- Sits inside a welded steel box frame, above a suspension hanger, and leads the hanger's load into both side walls. One part serves two places.
- Datum: middle of the frame floor's upper face, at the web's mid-plane.
- Side walls: inner faces 53 mm to each side. Floor: 6 mm thick.
- Hanger under the floor: 36.6 mm wide, centred between the walls.
- Rear place: a 12 mm rod passes through, its axis 13.75 mm above the floor and sloping 7.3°. The frame's roof is 40 mm above the floor.
- Front place: no rod; moving parts pass 45 mm above the floor.
- Load: 6.4 kN upward from the hanger, one track's laden weight doubled for shock.
- Mud and water get in.
- 100 a year.

This is a short beam between two walls, loaded in its middle. I cut it from 8 mm S355 plate by laser and weld it to floor and walls. It is 106 mm long, to reach both walls, and 35 mm high, which leaves 5 mm under the roof at the rear.

The rod needs a hole. Its slope shifts it by 1 mm over the 8 mm thickness, so 15 mm leaves about 1 mm of air all round.

Taken as simply supported, the beam carries 3.2 kN × 44 mm = 140 N m. At the hole its section modulus is 1.15 cm³, which gives about 120 MPa against 355, without counting the floor's help. The front place doesn't need the hole, but is strong enough with it, so both places share one part.

The model, in FreeCAD:

```python
"""Hanger web."""

import math
import FreeCAD as App
import Part
from FreeCAD import Vector

Y = Vector(0, 1, 0)
BOGIE_Y = 122
ARM_Y = -340
IDLER_Y = -497
IDLER_Z = 335
HANGER_R = 20
HANGER_WEB_H, HANGER_WEB_T = 35, 8
FRAME_HALF, FRAME_T, FRAME_FLOOR_T, FRAME_Z = 57, 4, 6, 238
FRAME_IN = FRAME_HALF - FRAME_T
TENSION_SLOPE = 7.3

HANGER_WEB_Y = (ARM_Y, BOGIE_Y - HANGER_R + HANGER_WEB_T / 2)

rod = IDLER_Z - (HANGER_WEB_Y[1] - IDLER_Y) * math.tan(math.radians(TENSION_SLOPE)) - FRAME_Z - FRAME_FLOOR_T
web = Part.makeBox(2 * FRAME_IN, HANGER_WEB_T, HANGER_WEB_H, Vector(-FRAME_IN, -HANGER_WEB_T / 2, 0))
web = web.cut(Part.makeCylinder(15 / 2, HANGER_WEB_T + 2, Vector(0, -HANGER_WEB_T / 2 - 1, rod), Y))

result = web
Part.show(result)
```
